This part joins the upper-arm tube of a palletizing robot to its elbow housing. Take the housing's face as z = 0, with the tube below it.

- Housing: a 108 mm bore 3.5 mm deep (96 mm beyond that), twelve M5 threads on a 133 mm circle (first at 15°) and a 5 mm dowel at 0° on that circle.
- Tube: 120 mm outside, 112 mm inside, ending at z = -6. Four 4 mm cross pins at z = -23 (first at 45°) enter from outside and reach in to a radius of 52 mm.
- A split cover of 144.2 mm bore closes round the joint. Its lip hooks in beside the housing, 1.5 mm deep and 2.2 mm high, and its barbs need 4 mm notches at 90° and 270°.
- Cables and a spring's nuts need 90 mm clear inside.

Bending is about 450 N m in normal work and 1300 N m when the elbow's brake closes, reversing over the arm's life. We need 200 a year.

The part is a ring with a sleeve, so I turn it from 6061-T6 tube, then drill and notch it. The sleeve goes inside the tube, which leaves the outside free for screw heads. It is 111.6 mm across, giving a 0.2 mm glue line, and reaches 42 mm in. The cross pins back up the bond.

The flange is 6 mm thick and 144 mm across. At 1300 N m the most loaded screw sees 4 × 1300 / (12 × 0.133) = 3.3 kN, which an M5 of class 12.9 holds easily.

Reversed bending would start a crack in a sharp corner between sleeve and flange. A groove of 2.5 mm radius rounds that root. It is cut into the sleeve, not the flange, so the tube's end still stops on a flat face. The wall left under it is 5.5 mm, stressed to 1 300 000 / 42 300 mm³ = 31 MPa before the notch effect. The bore is 96 mm.

The part in build123d (millimetres):

```python
"""Upper flange. z runs along the arm from the shoulder's axis, so the housing's face, the brief's z = 0, lies at z = 908."""

import math
from typing import NamedTuple
from build123d import *

UPPER_ARM = 1015
Y_ARM = 232
Y_J3 = 134
SEAM = 1  # gap between two links, closed by a slide ring
EDGE = 0.5
WIDE_FIT = 0.06
TUBE_BOND = 0.2
NOTCH_D = 4
TAP_DRILL = {2.5: 2.05, 3: 2.5, 4: 3.3, 5: 4.2, 6: 5, 8: 6.8, 10: 8.5, 12: 10.2, 16: 14}
CLEARANCE = {2.5: 2.9, 3: 3.4, 4: 4.5, 5: 5.5, 6: 6.6, 8: 9, 10: 11, 12: 13.5}
DRILL_POINT = 140  # of carbide drills


class Bolts(NamedTuple):
    """A ring of screws or dowels: diameter, length, count, circle diameter and the angle of the first."""
    d: float
    length: float
    count: int
    circle: float = 0
    start: float = 0

    @property
    def angles(self):
        return [self.start + 360 * k / self.count for k in range(self.count)]


class Drilling(NamedTuple):
    """Like holes, each along -z of its place. thread: tapped depth; counterbore: diameter and depth."""
    places: list
    d: float
    depth: float
    through: bool = False
    thread: float = 0
    counterbore: tuple = None
    countersink: float = 0
    reamed: bool = False
    point: float = DRILL_POINT
    pitch: float = 0


class Module(NamedTuple):
    """One size of joint drive. z runs from the joint's seam into the housing: sensor, bearing, reducer, motor, brake, encoders, board."""
    size: int  # of the strain-wave set
    rim_d: float  # torque sensor: the rim that the next link slides over
    rim_w: float
    sleeve_d: float  # the next link's sleeve, outside
    windows: tuple  # between the sensor's spokes: inner and outer diameter, spoke width, count
    recess: tuple  # for the hub screws: diameter, depth
    neck_d: float  # seal land
    seal: tuple  # output seal: outer diameter, width
    retainer: tuple  # diameter, thickness, spigot
    bearing: tuple  # crossed rollers: bore, outer diameter, width
    pilot: float  # the sensor reaches so far into the bearing
    shoulder: float  # of the output hub
    case: tuple  # front diameter, where it ends, rear diameter
    spline: tuple  # outer diameter, width, pitch diameter
    cup: tuple  # length, boss diameter, boss thickness, bore
    plate: float  # bearing plate's flange
    shell: tuple  # motor shell: diameter, flange
    motor: tuple  # stator diameter, stack, stator bore, rotor bore, end winding, slots
    journal: float
    ball_bearing: tuple  # name, outer diameter
    tube: tuple  # output tube: diameter, wall, and the rotor's bore round it
    tube_seal: tuple  # between the two, in front: outer diameter, width
    tube_bearing: tuple  # and behind: name, outer diameter, width
    nut: tuple  # of the wave generator: diameter, across its flats
    brake: tuple  # diameter, length
    rings: tuple  # outer diameters of the motor's and the output's encoder ring
    board: tuple  # diameter, centre hole
    link_bolts: Bolts
    hub_bolts: Bolts
    retainer_bolts: Bolts
    case_bolts: Bolts  # with a circle: through a flange; without: radial
    cup_bolts: Bolts
    spline_bolts: Bolts
    brake_bolts: Bolts
    board_bolts: Bolts
    link_pin: Bolts  # dowels: sensor to link, sensor to hub, case to housing, flexspline to hub
    hub_pin: Bolts
    case_pins: Bolts  # without a circle: parallel keys
    cup_pins: Bolts  # hardened; without help from the screws they bear the drive's peak and its brake's torque

    z_retainer = property(lambda m: m.rim_w + SEAM)
    z_case = property(lambda m: m.z_retainer + m.retainer[1])
    z_bearing = property(lambda m: m.z_case + m.retainer[2])
    z_shoulder = property(lambda m: m.z_bearing + m.bearing[2])
    z_cup = property(lambda m: m.z_shoulder + m.shoulder)
    z_plate = property(lambda m: m.z_cup + m.cup[0])
    z_spline = property(lambda m: m.z_plate - m.spline[1])
    z_shell = property(lambda m: m.z_plate + m.plate)
    z_stack = property(lambda m: m.z_plate + STACK_GAP)
    z_wall = property(lambda m: m.z_stack + m.motor[1] + m.motor[4] + WINDING_GAP)
    z_brake = property(lambda m: m.z_wall + REAR_WALL)
    z_rings = property(lambda m: m.z_brake + m.brake[1])
    z_hub = property(lambda m: m.z_rings + RING_H / 2 - m.tube_bearing[2] - HUB_GRIP)
    z_board = property(lambda m: m.z_rings + READER_H)
    spoke_fillet = property(lambda m: SPOKE_FILLET if m is M45 else 0)
    large = property(lambda m: m.size > 30)
    grade = property(lambda m: "Large" if m.large else "Small")


STACK_GAP, WINDING_GAP, REAR_WALL = 15, 1.5, 8  # bearing plate to stack, end winding to wall, rear wall
RING_H = 7
READER_H = 13
HUB_GRIP = 5
SPOKE_FILLET = 2  # between the largest sensor's spokes and its seal land, for at J1 they carry the whole arm's tilting moment
M45 = Module(45, 168, 18, 184, (112, 136, 3, 8), (98, 10), 110, (130, 7), (172, 5, 2), (100, 150, 20), 3, 6, (168, 52, 160), (155, 19, 114.3), (50, 72, 8, 32),
             6, (123, 7), (115, 30, 87, 72, 6.5, 24), 35, ("6807", 47), (25, 2, 28), (35, 4), ("6805", 37, 7), (44, 41), (90, 15), (58, 42), (100, 24),
             Bolts(6, 16, 16, 0, 11.25), Bolts(8, 35, 12, 78, 15), Bolts(5, 16, 16, 159), Bolts(6, 20, 16, 184, 11.25),
             Bolts(10, 20, 8, 56, 22.5), Bolts(8, 45, 12, 140, 15), Bolts(4, 16, 4, 78), Bolts(3, 20, 4, 70, 45),
             Bolts(5, 8, 1, 152, 11.25), Bolts(6, 16, 1, 78, 90), Bolts(6, 16, 1, 184, 270), Bolts(8, 16, 2, 58))
M40 = Module(40, 134, 14, 145, (92, 110, 2.5, 8), (78, 7), 90, (104, 6), (140, 4, 2), (80, 120, 16), 3, 5, (141, 42, 138), (135, 17, 101.6), (46, 64, 7, 32),
             5, (108, 6), (100, 30, 76, 62, 6.5, 24), 35, ("6807", 47), (25, 2, 28), (35, 4), ("6805", 37, 7), (44, 41), (90, 15), (58, 42), (100, 24),
             Bolts(5, 12, 12, 0, 15), Bolts(6, 30, 12, 66, 15), Bolts(4, 12, 8, 130), Bolts(4, 8, 16, 0, 11.25),
             Bolts(8, 20, 8, 48, 22.5), Bolts(6, 40, 12, 120, 15), Bolts(4, 16, 4, 78), Bolts(3, 20, 4, 70, 45),
             Bolts(5, 8, 1, 123), Bolts(6, 16, 1, 66, 90), Bolts(8, 10, 4, 0, 22.5), Bolts(6, 12, 2, 52))


class Pod(NamedTuple):
    """A joint housing: a barrel along z from its seam, with a saddle toward +y for the neighbouring link."""
    module: Module  # the drive inside
    wall: float
    rows: list  # sections: y and z of the wide side, y and z of the narrow side, half width, share of the shield shape
    saddle: tuple  # z of its axis, height, top radius, thickness of its top, radius of the room under it
    rim: list  # half of the saddle's scalloped rim: z, angle from +y, radius
    dome: list  # the cap's sections above the end face, as rows
    opening: tuple  # in the end face, over the drive board's plugs: diameter, thickness of the lip
    cap_room: tuple  # height inside the cap, at its edge and in its middle
    band: list = None  # the split cover between seam and barrel, outside: radius, z
    neck: tuple = None  # under the band: outer diameter of the housing's sleeve, and of the room for the band


ELBOW = Pod(M40, 5,
            [(-77, 30, 77, 30, 77, 0), (-79, 65, 79, 65, 79, 0), (-78, 110, 78, 110, 78, 0.05), (-73, 150, 76, 150, 73, 0.25), (-66, 178, 68, 178, 64, 0.6), (-58, 197, 46, 197, 55, 0.9)],
            (Y_ARM - Y_J3, 107, 76, 18, 69),
            [(19, 0, 83), (22, 30, 83), (32, 56, 83), (56, 68, 84), (104, 71, 84), (142, 66, 80), (158, 54, 78), (171, 30, 75), (176, 0, 73)],
            [(-46, 8, 43, 8, 48, 0.9), (-27, 11.5, 26, 11.5, 28, 0.9), (-6, 13, 6, 13, 6, 0.9)], (88, 5), (4.5, 10.5),
            [(75.2, SEAM), (76.6, 15), (77, 30)], (147.5, 154.8))
TUBE_D, TUBE_WALL = 120, 4
UPPER_FLANGE = (144, 6, 42, 108, 96)  # diameter, thickness, length in the tube, spigot, bore
UPPER_RELIEF = 2.5  # radius of the groove that rounds this flange's root and leaves the tube's end a flat to stop on
SPIGOT, LIP_H, LIP_DEPTH = 3, 2.5, 1.5  # flange spigots, and the groove for a collar's lip
UPPER_BOLTS = Bolts(5, 16, 12, 133, 15)
UPPER_PIN = Bolts(5, 12, 1, UPPER_BOLTS.circle)
TUBE_PINS = (4, 8, 4)  # diameter, length, count at each end
UPPER_FACE = UPPER_ARM - ELBOW.saddle[1]
TUBE_TO = UPPER_FACE - UPPER_FLANGE[1]
UPPER_PIN_Z = 885


def polar(radius, angle):
    return radius * math.cos(math.radians(angle)), radius * math.sin(math.radians(angle))


def axial(bolts, z, heads=1, angles=None):
    """Places on a bolt circle at z; heads is the side along z that the screws come from."""
    return [Location((*polar(bolts.circle / 2, a), z), (0 if heads > 0 else 180, 0, 0)) for a in angles or bolts.angles]


def radial(d, z, angles):
    return [Location(Plane((*polar(d / 2, a), z), (0, 0, 1), (*polar(1, a), 0))) for a in angles]


def clear(places, bolts, depth, **more):
    return Drilling(places, CLEARANCE[bolts.d], depth, True, **more)


def reamed_through(places, pins, depth):
    return Drilling(places, pins.d, depth, True, reamed=True)


def broken(points, edge=EDGE):
    """A turned outline (radius, z) with its square outside corners chamfered; a third number is that corner's own chamfer."""
    n = len(points)
    way = math.copysign(1, sum(points[k - 1][0] * points[k][1] - points[k][0] * points[k - 1][1] for k in range(n)))
    outline = []
    for k, p in enumerate(points):
        here = Vector(*p[:2])
        a, b = Vector(*points[k - 1][:2]) - here, Vector(*points[(k + 1) % n][:2]) - here
        size = p[2] if len(p) > 2 else min(edge, a.length / 3, b.length / 3)
        if p[0] > 0 and size > 0.1 and way * b.cross(a).Z > 0 and abs(a.dot(b)) < 1e-6:
            outline += [tuple(here + v.normalized() * size)[:2] for v in (a, b)]
        else:
            outline.append(tuple(p[:2]))
    return outline


def ring(inner_d, outer_d, z0, z1):
    return [(inner_d / 2, z0), (outer_d / 2, z0), (outer_d / 2, z1), (inner_d / 2, z1)]


def revolved(outline, angle=360):
    with BuildPart() as solid:
        with BuildSketch(Plane.XZ):
            Polygon(*[p[:2] for p in outline], align=None)
        revolve(axis=Axis.Z, revolution_arc=angle)
    return solid.part


def tap_drill(hole):
    return round(hole.d - hole.pitch + 0.01, 1) if hole.pitch else TAP_DRILL[hole.d]


def drills(drillings):
    """What the drills, taps and counterbores take away. Threads are plain, at their major diameter."""
    solids = []
    for h in drillings:
        r, over = h.d / 2, 0.3 if h.through else 0
        core = tap_drill(h) / 2 if h.thread and not h.through else r
        if h.counterbore:
            mouth = [(h.counterbore[0] / 2, over), (h.counterbore[0] / 2, -h.counterbore[1]), (r, -h.counterbore[1])]
        elif h.countersink:
            mouth = [(h.countersink / 2 + over, over), (r, r - h.countersink / 2)]
        else:
            mouth = [(r, over)]
        tip = 0 if h.through else core / math.tan(math.radians(h.point / 2))
        end = [(r, -h.thread), (core, -h.thread)] if core < r else []
        tool = revolved([(0, mouth[0][1]), *mouth, *end, (core, -h.depth - over), (0, -h.depth - over - tip)])
        solids += [place * tool for place in h.places]
    return solids


def turned(outline, holes=()):
    with BuildPart() as piece:
        add(revolved(outline))
        if holes:
            add(drills(holes), mode=Mode.SUBTRACT)
    return piece.part


def notch_places(d, angle=90):
    """For the barbs of a split cover, on the plane where its halves meet."""
    return [Pos(*polar(side * d / 2, angle), 0) for side in (1, -1)]


def notches(d, z0, z1, angle=90):
    return [place * revolved(ring(0, NOTCH_D, z0, z1)) for place in notch_places(d, angle)]


def tube_pins(d, z):
    return radial(d, z, Bolts(0, 0, TUBE_PINS[2], 0, 45).angles)


def pin_holes(d, z, depth):
    return Drilling(tube_pins(d, z), TUBE_PINS[0] + 0.1, depth, True)


def upper_flange():
    d, t, length, spigot, bore = UPPER_FLANGE
    z, seat = UPPER_FACE, TUBE_D / 2 - TUBE_WALL - TUBE_BOND
    outline = [(bore / 2, z - t - length), (seat, z - t - length), (seat, z - t), (d / 2, z - t), (d / 2, z - LIP_H, 0), (d / 2 - LIP_DEPTH, z - LIP_H), (d / 2 - LIP_DEPTH, z),
               (spigot / 2 - WIDE_FIT, z), (spigot / 2 - WIDE_FIT, z + SPIGOT), (bore / 2, z + SPIGOT)]
    return broken(outline), [clear(axial(UPPER_BOLTS, z - t, -1), UPPER_BOLTS, t), reamed_through(axial(UPPER_PIN, z), UPPER_PIN, t), pin_holes(2 * seat, UPPER_PIN_Z, seat - bore / 2)]


with BuildPart() as flange:
    add(turned(*upper_flange()))
    with BuildSketch(Plane.XZ), Locations((TUBE_D / 2 - TUBE_WALL - UPPER_RELIEF, TUBE_TO)):
        SlotOverall(4 * UPPER_RELIEF, 2 * UPPER_RELIEF, align=(Align.MIN, Align.MAX))
    revolve(axis=Axis.Z, mode=Mode.SUBTRACT)
    add(notches(UPPER_FLANGE[0], TUBE_TO - 1, UPPER_FACE + 1), mode=Mode.SUBTRACT)

result = flange.part
```
